At the front of each table slide in a soldering machine, something must catch the table if it overruns and hold up the end of the slide's cover. Measure from the bed's front end and from the pad that the rail lies on.
- A polyurethane buffer, 8 high with an M4 x 10 stud, faces rearward 16 above the pad. Its tip must stand 24 from the bed's end.
- The rail starts 17 from the end. The pad is 14 wide, with a 2 mm step along its outer side.
- A plate closes the bed's end up to 19 above the pad.
- The cover's end rests 25 above the pad; its M3 screw comes down 11 from the end and 6 in from the pad's step.
- The bed is 8 thick under the pad and open from below.
- Load: 13.8 kg at 0.5 m/s, about 1,150 N if the buffer gives 3 mm.
- Quantity: 600 a year.

The push should go into the end plate and not into a screw. So the block fills the 16 mm between plate and buffer, and presses on the plate over 12 x 19 mm: 1,150 / 228 = 5 MPa on average. The push comes only 3 mm below the plate's top edge, so at worst just the upper 9 mm bear, with a peak of 2 x 1,150 / (12 x 9) = 21 MPa at that edge. Aluminium takes that easily. One M4 screw from below then only has to hold it down.

It is 12 wide, which lets it lie against the pad's step and leaves 2 mm free on the inner side. At 25 high it carries the cover's end directly, and saves a separate post there.

Three threads meet in a small block, so their depths matter. The screw from below and the M3 from above share one axis, and the buffer's hole passes between them. The M3 core stops 1 mm above the buffer's thread, and the lower core ends 3 mm below it.

Flat 6061 bar, sawn to length, drilled and tapped in a jig, gives all of this without milling.

CAD program (FreeCAD, mm):

```python
"""Y front stop. The bed's front end is at y = -224 and the pad at z = 8; x = 0 is the bed's middle, and the rear is toward +y."""

import FreeCAD as App
import Part
from FreeCAD import Vector

UP = Vector(0, 0, 1)
DOWN = Vector(0, 0, -1)
FRONT = Vector(0, -1, 0)
REAR = Vector(0, 1, 0)
PITCH = {3: 0.5, 4: 0.7, 5: 0.8, 6: 1, 8: 1.25}
CORE = {3: 2.5, 4: 3.3, 5: 4.2, 6: 5, 8: 6.8}


def pair(half, middle=0):
    return (middle - half, middle + half)


def grid(xs, ys, zs):
    """Every point with one of these x, y and z."""
    xs, ys, zs = (v if isinstance(v, tuple) else (v,) for v in (xs, ys, zs))
    return [(x, y, z) for x in xs for y in ys for z in zs]


OVERRUN = 3


def shifted(points, x=0, y=0, z=0):
    return [(a + x, b + y, c + z) for a, b, c in points]


Y_TRAVEL = 300
BED_PAD = 8
BED_ENDS = (-224, 250)
COVER_TOP = 41
COVER_LIP = 8
POST_H, COVER_BAR_Y = COVER_TOP - COVER_LIP - BED_PAD, (-213, 243)
SADDLE_Y = -152
SADDLE_L = 90
Y_RAIL_X = pair(36)
Y_BUFFER_H = 8
STUD_L = 10
Y_BUFFERS = grid(Y_RAIL_X[0], pair((Y_TRAVEL + SADDLE_L) / 2 + OVERRUN + Y_BUFFER_H, SADDLE_Y + Y_TRAVEL / 2), 24)
Y_POSTS = grid(Y_RAIL_X, COVER_BAR_Y, BED_PAD)


def block(xs, ys, zs):
    corner = Vector(min(xs), min(ys), min(zs))
    return Part.makeBox(abs(xs[1] - xs[0]), abs(ys[1] - ys[0]), abs(zs[1] - zs[0]), corner)


def holes(shape, points, way, d, depth):
    """Plain holes in the face that looks along way."""
    for p in points:
        shape = shape.cut(Part.makeCylinder(d / 2, depth, Vector(*p), way * -1))
    return shape


def tapped(shape, points, way, m, depth, blind=True):
    shape = holes(shape, points, way, m, depth)
    if blind:
        shape = holes(shape, points, way, CORE[m], depth + 2 * PITCH[m])
    return shape


end = 0

x, face, _ = Y_BUFFERS[end]
stop = block(pair(6, x), (BED_ENDS[end], face), (BED_PAD, BED_PAD + POST_H))
stop = tapped(stop, [Y_BUFFERS[end]], (REAR, FRONT)[end], 4, STUD_L + 1)
stop = tapped(stop, [Y_POSTS[end]], DOWN, 4, 9.5)
stop = tapped(stop, shifted([Y_POSTS[end]], z=POST_H), UP, 3, 5)

result = stop
Part.show(result)
```
